This link joins shoulder and elbow of a 165 kg handling robot; 1,200 a year, in coolant splash. Datum: shoulder axis, arm upright; x forward, y left, z up, mm.

- Shoulder reducer, on the right: output face y 76, pilot 253, twelve M16 on a 210 circle, in fours 15° apart about 60°, 180° and 300°.
- Elbow reducer: same output, axis z 1,075, face y 203; its case, 325 across, reaches y 177, and the case's 284 mm nose and screw heads reach y 189.
- Balancer eye: 50 wide about y 150, 40 mm pin at x −240, z −13; pulls 23 kN.
- Turret buffers, 216 from the axis at y 4: faces 32 mm beyond rays at 121° and −19°. They stop the arm at 62° back and 78° forward.
- Carries two 48 × 36 elbow buffers, at (−83, 116, 859) facing up and back, and (−25, 114, 847) facing forward.
- A 29 mm cable bundle runs between the axes, clamped twice, within reach.
- Twist: 11 kN m.

Held on one side only, the arm is twisted as well as bent, so it is a closed box. Near z 720, its slimmest place, 12 mm walls carry 11 kN m at about 15 MPa away from the holes; an open channel would see over 400. The hollow needs a core, and ductile iron takes the knocks at the stops, so it is sand cast. Both reducer seats are bored in one set-up, which keeps the axes parallel.

The inner face sweeps from y 66 at the hub to y 160 at the head, and a 331 mm recess there clears the elbow reducer's case. The balancer's fork leaves 56 mm for the 50 mm eye. The stop dog is 64 wide on a ray at 59°, which puts both ends of travel where the buffers stand.

Cables run inside. Round openings at both axes let them in. Between them, two 100 mm hand holes over the clamps and a 24 mm one for the earth screw keep most of the outer wall, where one long hatch would open the box.

The two 52 mm core holes in the inner face stay open, so splash gets in. A 10 mm hole through the hub's wall at its lowest point, x 0, y 200, z −185, lets it out whenever the arm comes upright; without it, about a litre could stand below the hub's round opening.

CAD program (build123d, mm):

```python
"""Lower arm."""

import math
from functools import cache
from typing import NamedTuple
from build123d import *

J2_X, J2_Z = 312, 670  # shoulder axis (J2) from the foot of the robot's upright turning axis
ARM_LENGTH = 1075
PX, NX, PY, NY, PZ, NZ = (1, 0, 0), (-1, 0, 0), (0, 1, 0), (0, -1, 0), (0, 0, 1), (0, 0, -1)
PITCH = {3: 0.5, 4: 0.7, 5: 0.8, 6: 1, 8: 1.25, 10: 1.5, 12: 1.75, 16: 2, 20: 2.5, 24: 3}
CLEAR = {3: 3.4, 4: 4.5, 5: 5.5, 6: 6.6, 8: 9, 10: 11, 12: 13.5, 16: 17.5, 20: 24}
LEAD_IN = 0.5  # chamfer on every seat and shaft end
SEAL_LEAD = (1.5, 2.6)
CORD, GLAND = 3, (4, 2.4)  # O-rings, and the width and depth of their grooves: squeezed 20%, filled 74%
J2_SEAT = 20  # y of the turret's face under the shoulder reducer
OUTPUT_FACE = 56
DOG_ANGLE = 59
DOG_HALF = 32
TRUNNION = (-345, 150, 634)
CRANK = 240  # J2 to the rod's pin
FORK_Y = ((95, 122), (178, 215))
HUB_R, HEAD_R, ARM_WALL, ARM_OUTER = 185, 178, 12, 305
HUB_FACE, HEAD_FACE = 66, 160
LID_R = 145  # screws of the round lids
ARM_HOLES = [(62, 300), (42, 742)]  # core holes in the inner face
HATCH = (45, 575, 120, 300)  # cable hatch in the outer face: x, z, width, length
HAND_HOLE_D, KEY_HOLE_D = 100, 24  # its openings, over the harness clamps and the earth screw
J3_SEAT = 147


class Holes(NamedTuple):
    """Like holes that start at spots and go in against out. A sink (diameter, height) stands over each spot."""
    spots: list
    out: tuple
    d: float
    depth: float
    kind: str = "through"  # or tapped, tapped through, port, reamed, reamed flat, reamed through
    sink: tuple = None


class Bore(NamedTuple):
    """A stepped seat: (diameter, depth from the mouth), the widest first. An O-ring slides into the diameter that is sealed."""
    at: tuple
    out: tuple
    steps: list
    through: bool = True
    sealed: float = None

    def leads(self):
        """Diameter, depth of the mouth, and width and depth of the lead-in of each step."""
        tops = [0] + [depth for _, depth in self.steps]
        return [(d, top, *(SEAL_LEAD if d == self.sealed else (LEAD_IN, LEAD_IN) if depth - top > 2 else (0, 0))) for (d, depth), top in zip(self.steps, tops)]


class BackFace(NamedTuple):
    """The ring behind a flange on which screw heads bear."""
    at: tuple
    out: tuple
    inner: float
    outer: float
    width: float = 6


class Groove(NamedTuple):
    """The groove in a flat face for an O-ring of that bore."""
    at: tuple
    out: tuple
    bore: float


def tapped(spots, out, m, depth, through=False):
    return Holes(spots, out, m, depth, "tapped through" if through else "tapped")


def cleared(spots, out, m, depth, sink=None):
    return Holes(spots, out, CLEAR[m], depth, sink=sink)


def ports(spots, out, m, depth):
    return Holes(spots, out, m, depth, "port")


def zero_mark(at, out):
    """Each axis has one on either link. At its zero the two lie in line, and take the pins of the mastering gauge"""
    return Holes([at], out, 6, 6, "reamed flat")


def polar(r, angle, about=(0, 0)):
    return about[0] + r * math.cos(math.radians(angle)), about[1] + r * math.sin(math.radians(angle))


def point(axis, t, u, v):
    """The point at t along an axis; (u, v) are the other two coordinates in their order."""
    return {"x": (t, u, v), "y": (u, t, v), "z": (u, v, t)}[axis]


def ring(axis, t, r, angles, about=(0, 0)):
    return [point(axis, t, *polar(r, a, about)) for a in angles]


def every(count, start=0):
    return [start + 360 * k / count for k in range(count)]


def seat(at, out, across=None):
    """The place at a point with its z along out."""
    across = across or (PY if abs(Vector(out).Y) < 1e-6 else PZ if abs(Vector(out).Z) < 1e-6 else PX)
    return Plane(tuple(at), x_dir=across, z_dir=out).location


def spot(frame, *p):
    return tuple((frame * Pos(*p)).position)


def way(frame, v):
    return tuple(Vector(spot(frame, *v)) - frame.position)


def across(axis, t):
    return {"x": Plane.YZ.offset(t), "y": Plane.XZ.offset(-t), "z": Plane.XY.offset(t)}[axis]


def outline(corners):
    """A polygon; a third number rounds that corner."""
    with BuildSketch() as s:
        Polygon(*[c[:2] for c in corners], align=None)
        for c in corners:
            if len(c) > 2 and c[2]:
                fillet(s.vertices().sort_by_distance((*c[:2], 0))[0], c[2])
    return s.sketch


def oblong(u0, u1, v0, v1, r=0):
    return outline([(u0, v0, r), (u1, v0, r), (u1, v1, r), (u0, v1, r)])


def discs(d, *centres):
    with BuildSketch() as s:
        with Locations(*(centres or [(0, 0)])):
            Circle(d / 2)
    return s.sketch


def prism(axis, t0, t1, sketch, edge=0, mode=Mode.ADD):
    """Extrudes a sketch along an axis from t0 to t1; edge rounds both rims."""
    with BuildPart() as p:
        extrude(across(axis, t0) * sketch, t1 - t0, dir=point(axis, 1, 0, 0))
        if edge:
            rims = p.faces().filter_by(across(axis, 0))
            fillet([e for f in rims for e in f.edges()], edge)
    add(p.part, mode=mode)


def spun(axis, corners, about=(0, 0), mode=Mode.ADD):
    """Revolves corners (radius, place along the axis, fillet)."""
    with BuildPart() as p:
        revolve(Plane.XZ * outline(corners), Axis.Z)
    add(seat(point(axis, 0, *about), point(axis, 1, 0, 0), {"x": NZ, "y": NZ, "z": PX}[axis]) * p.part, mode=mode)


def cutter(feature):
    """The half section of a hole or bore, with its mouth at 0."""
    if isinstance(feature, Groove):
        inner = (feature.bore + CORD - GLAND[0]) / 2
        return [(inner, 0), (inner + GLAND[0], 0), (inner + GLAND[0], -GLAND[1]), (inner, -GLAND[1])]
    if isinstance(feature, BackFace):
        return [(feature.inner, 0), (feature.outer + 1, 0), (feature.outer + 1, feature.width), (feature.inner, feature.width)]
    if isinstance(feature, Bore):
        corners = [(0, 0)]
        for (d, top, wide, deep), (_, depth) in zip(feature.leads(), feature.steps):
            corners += [(d / 2 + wide, -top)] * bool(wide) + [(d / 2, -top - deep), (d / 2, -depth)]
        return corners + [(0, -depth)]
    r, depth = feature.d / 2, feature.depth
    mouth = [(0, feature.sink[1]), (feature.sink[0] / 2, feature.sink[1]), (feature.sink[0] / 2, 0)] if feature.sink else [(0, 0)]
    if feature.kind in ("tapped", "reamed"):
        core, more = ((feature.d - PITCH[feature.d]) / 2, 2.5 * PITCH[feature.d]) if feature.kind == "tapped" else (r - 0.1, 1)
        return mouth + [(r, 0), (r, -depth), (core, -depth), (core, -depth - more), (0, -depth - more - 0.6 * core)]
    return mouth + [(r, 0), (r, -depth), (0, -depth)]


def machine(features):
    """Cuts holes and bores into the piece that is being built."""
    tools = []
    for feature in features.values() if isinstance(features, dict) else features:
        with BuildPart() as tool:
            revolve(Plane.XZ * outline(cutter(feature)), Axis.Z)
        tools += [seat(p, feature.out) * tool.solid() for p in (feature.spots if isinstance(feature, Holes) else [feature.at])]
    if tools:
        add(tools, mode=Mode.SUBTRACT)


def turned_by(corners, angle, about=(0, 0)):
    """Corners swung about the origin, then moved to about."""
    return [(*polar(math.hypot(*c[:2]), math.degrees(math.atan2(c[1], c[0])) + angle, about), *c[2:]) for c in corners]


PIN = polar(CRANK, math.degrees(math.atan2(TRUNNION[2] - J2_Z, TRUNNION[0] - J2_X)))
CARRIER_ANGLES = [a + k for a in every(3, 60) for k in (-22.5, -7.5, 7.5, 22.5)]
MAIN_CARRIER_R = 105
HEAD = (0, ARM_LENGTH)
ARM_FRONT = [(180, 150), (172, 300), (164, 570), (158, 760), (166, 940)]  # (x, z) of the front edge
ARM_REAR = [(-118, 880), (-70, 740), (-52, 560), (-54, 380), (-76, 250), (-128, 152)]
ARM_INNER = [(84, 360), (124, 560), (149, 720)]  # (y, z) where the inner face sweeps out
J3_STOPS = [seat((-83, 116, 859), (-0.6, 0, 0.8), PY), seat((-25, 114, 847), PX, PY)]  # seats of the two elbow buffers
ARM_CLAMPS = (HATCH[1] - 100, HATCH[1] + 100)
CLAMP_FLOOR = 215  # y of the pads inside the arm
ARM_EARTH = (HATCH[0] + 40, CLAMP_FLOOR, HATCH[1] + 10)
HATCH_SCREWS = [(x, z) for x in (-HATCH[2] / 2 - 11, HATCH[2] / 2 + 11) for z in (-130, 0, 130)]
ARM_CUTS = {
    "J2 seat": Bore((0, HUB_FACE, 0), NY, [(253, J2_SEAT + OUTPUT_FACE - HUB_FACE)], False),
    "J3 seat": Bore((0, HEAD_FACE, ARM_LENGTH), NY, [(331, 33), (253, J3_SEAT + OUTPUT_FACE - HEAD_FACE)], False),
    "J2 carrier": cleared(ring("y", J2_SEAT + OUTPUT_FACE + 26, MAIN_CARRIER_R, CARRIER_ANGLES), PY, 16, 26, (26, 6)),
    "J3 carrier": cleared(ring("y", J3_SEAT + OUTPUT_FACE + 21, MAIN_CARRIER_R, CARRIER_ANGLES, HEAD), PY, 16, 21, (26, 6)),
    "J2 seal": Groove((0, J2_SEAT + OUTPUT_FACE, 0), NY, 169),
    "J3 seal": Groove((0, J3_SEAT + OUTPUT_FACE, ARM_LENGTH), NY, 169),
    "J2 grease": ports([(x, J2_SEAT + OUTPUT_FACE + 28, 0) for x in (-45, 45)], PY, 16, 22),
    "J3 grease": ports([(x, J3_SEAT + OUTPUT_FACE + 23, ARM_LENGTH) for x in (-45, 45)], PY, 16, 17),
    "fork": Bore((PIN[0], FORK_Y[0][0], PIN[1]), NY, [(40, FORK_Y[1][1] - FORK_Y[0][0])]),
    "keeper": tapped(ring("y", FORK_Y[1][1], 29, (90, 270), PIN), PY, 6, 12),
    "lids": tapped([p for at in ((0, 0), HEAD) for p in ring("y", ARM_OUTER + 3, LID_R, every(4, 45), at)], PY, 6, 15, True),
    "hatch": tapped([(HATCH[0] + x, ARM_OUTER + 3, HATCH[1] + z) for x, z in HATCH_SCREWS], PY, 6, 15, True),
    "clamps": tapped([(HATCH[0] + x, CLAMP_FLOOR, z) for z in ARM_CLAMPS for x in (-28, 28)], PY, 6, 14),
    "earth": tapped([ARM_EARTH], PY, 6, 12),
    "J2 switch": tapped([(x, HUB_FACE - 10, 209) for x in (42, 75)], NY, 6, 12),
    "J3 switch": tapped([(-58, 84, 866), (-36, 84, 862)], NY, 5, 8),
    "J2 zero": zero_mark((HUB_R, 110, 0), PX),
    "J3 zero": zero_mark((-HEAD_R, 208, ARM_LENGTH), NX),
    "drain": Holes([(0, 200, -HUB_R)], NZ, 10, ARM_WALL + 2),  # lets splash out at the hub's lowest point
    **{f"stop {end}": tapped([spot(pad, x, 0, 0) for x in (-14, 14)], way(pad, PZ), 6, 12) for end, pad in enumerate(J3_STOPS)},
}


def arm_skin(wall=0):
    """The arm's outer body, or with a wall the room inside it."""
    hub, head, edge = HUB_R - wall, HEAD_R - wall, 20 - wall
    with BuildSketch() as side:
        with BuildLine():
            lower = CenterArc((0, 0), hub, 150, 210)
            upper = CenterArc(HEAD, head, 0, 200)
            Spline(lower @ 1, *[(x - wall, z) for x, z in ARM_FRONT], upper @ 0, tangents=(lower % 1, upper % 0))
            Spline(upper @ 1, *[(x + wall, z) for x, z in ARM_REAR], lower @ 0, tangents=(upper % 1, lower % 0))
        make_face()
    with BuildSketch() as front:
        with BuildLine():
            sweep = Spline((HUB_FACE + wall, 200), *[(y + wall, z) for y, z in ARM_INNER], (HEAD_FACE + wall, 885), tangents=((0, 1), (0, 1)))
            Polyline(sweep @ 1, (HEAD_FACE + wall, 1300), (ARM_OUTER - wall, 1300), (ARM_OUTER - wall, -200), (HUB_FACE + wall, -200), sweep @ 0)
        make_face()
    with BuildPart() as p:
        prism("y", 0, 320, side.sketch)
        prism("x", -200, 200, front.sketch, mode=Mode.INTERSECT)
        fillet([e for e in p.edges() if e.geom_type != GeomType.LINE], edge)
    return p.part


@cache
def lower_arm_body():
    with BuildPart() as room:
        add(arm_skin(ARM_WALL))
        prism("y", 0, J2_SEAT + OUTPUT_FACE + 28, discs(290), mode=Mode.SUBTRACT)
        prism("y", 100, J3_SEAT + OUTPUT_FACE + 23, discs(2 * HEAD_R + 4, HEAD), mode=Mode.SUBTRACT)
        prism("y", 0, J2_SEAT + OUTPUT_FACE + 18, outline(turned_by([(120, -44), (262, -44, 20), (262, 36, 20), (120, 36)], DOG_ANGLE)), mode=Mode.SUBTRACT)  # backs the stop dog
        prism("y", 60, CLAMP_FLOOR, discs(22, ARM_EARTH[::2]), mode=Mode.SUBTRACT)
        for z in ARM_CLAMPS:
            prism("y", 60, CLAMP_FLOOR, oblong(HATCH[0] - 40, HATCH[0] + 40, z - 12, z + 12, 6), mode=Mode.SUBTRACT)
    with BuildPart() as p:
        add(arm_skin())
        # Fork for the balancer's rod, stop dog and stop lug
        prism("y", *FORK_Y[0], outline([(PIN[0] - 42, PIN[1] - 34, 36), (-140, -85, 8), (-140, 62, 8), (PIN[0] - 42, PIN[1] + 34, 36)]), edge=5)
        prism("y", *FORK_Y[1], outline([(PIN[0] - 46, PIN[1] - 38, 40), (-130, -95, 8), (-95, 160, 8), (-190, 62, 150), (PIN[0] - 46, PIN[1] + 40, 40)]), edge=5)
        dog = [(190, -DOG_HALF, 7), (248, -DOG_HALF, 7), (248, DOG_HALF, 7), (190, DOG_HALF, 7)]
        prism("y", -10, 95, outline(turned_by(dog, DOG_ANGLE)), edge=5)
        prism("y", 84, 175, outline([(-107, 841, 7), (-55, 880, 7), (-25, 872, 7), (-25, 818, 8), (-78, 833, 10)]), edge=5)
        prism("y", 140, 175, outline([(-80, 850, 8), (-10, 875, 8), (0, 790, 20), (-50, 770, 20)]), edge=6)
        prism("x", -30, 84, outline([(160, 778), (150, 800, 30), (150, 850, 10), (162, 872)]))  # ramp beside the lug
        prism("y", 232, 282, outline([(-70, 262), (-108, 246, 6), (-150, 122), (-124, 130), (-90, 186)]))  # rib on the rear edge
        spun("y", [(0, HUB_FACE - 8), (9, HUB_FACE - 8, 4), (14, HUB_FACE + 2), (0, HUB_FACE + 2)], (10, 200))
        prism("y", HUB_FACE - 10, HUB_FACE + 6, oblong(26, 91, 196, 222, 6))  # pad for a limit switch
        # Rims of the lids
        prism("y", ARM_OUTER - 5, ARM_OUTER + 3, discs(2 * LID_R + 16, (0, 0), HEAD))
        x, z, width, length = HATCH
        prism("y", ARM_OUTER - 8, ARM_OUTER + 3, oblong(x - width / 2 - 20, x + width / 2 + 20, z - length / 2 - 14, z + length / 2 + 14, 20))
        add(room.part, mode=Mode.SUBTRACT)
        prism("y", 270, 320, discs(2 * LID_R - 16, (0, 0), HEAD), mode=Mode.SUBTRACT)
        prism("y", 270, 320, discs(HAND_HOLE_D, *[(x, clamp) for clamp in ARM_CLAMPS]), mode=Mode.SUBTRACT)
        prism("y", 270, 320, discs(KEY_HOLE_D, ARM_EARTH[::2]), mode=Mode.SUBTRACT)
        for at, floor in (((0, 0), J2_SEAT + OUTPUT_FACE), (HEAD, J3_SEAT + OUTPUT_FACE)):
            prism("y", 0, floor + 6, discs(150, at), mode=Mode.SUBTRACT)  # grease room
        for at, face in zip(ARM_HOLES, (74, 151)):
            spun("y", [(0, face - 12), (44, face - 12), (26, face + 6), (26, face + 30), (0, face + 30)], at, mode=Mode.SUBTRACT)
    return p.part


blank = lower_arm_body()
features = ARM_CUTS

with BuildPart() as p:
    add(blank)
    machine(features)

result = p.part
```
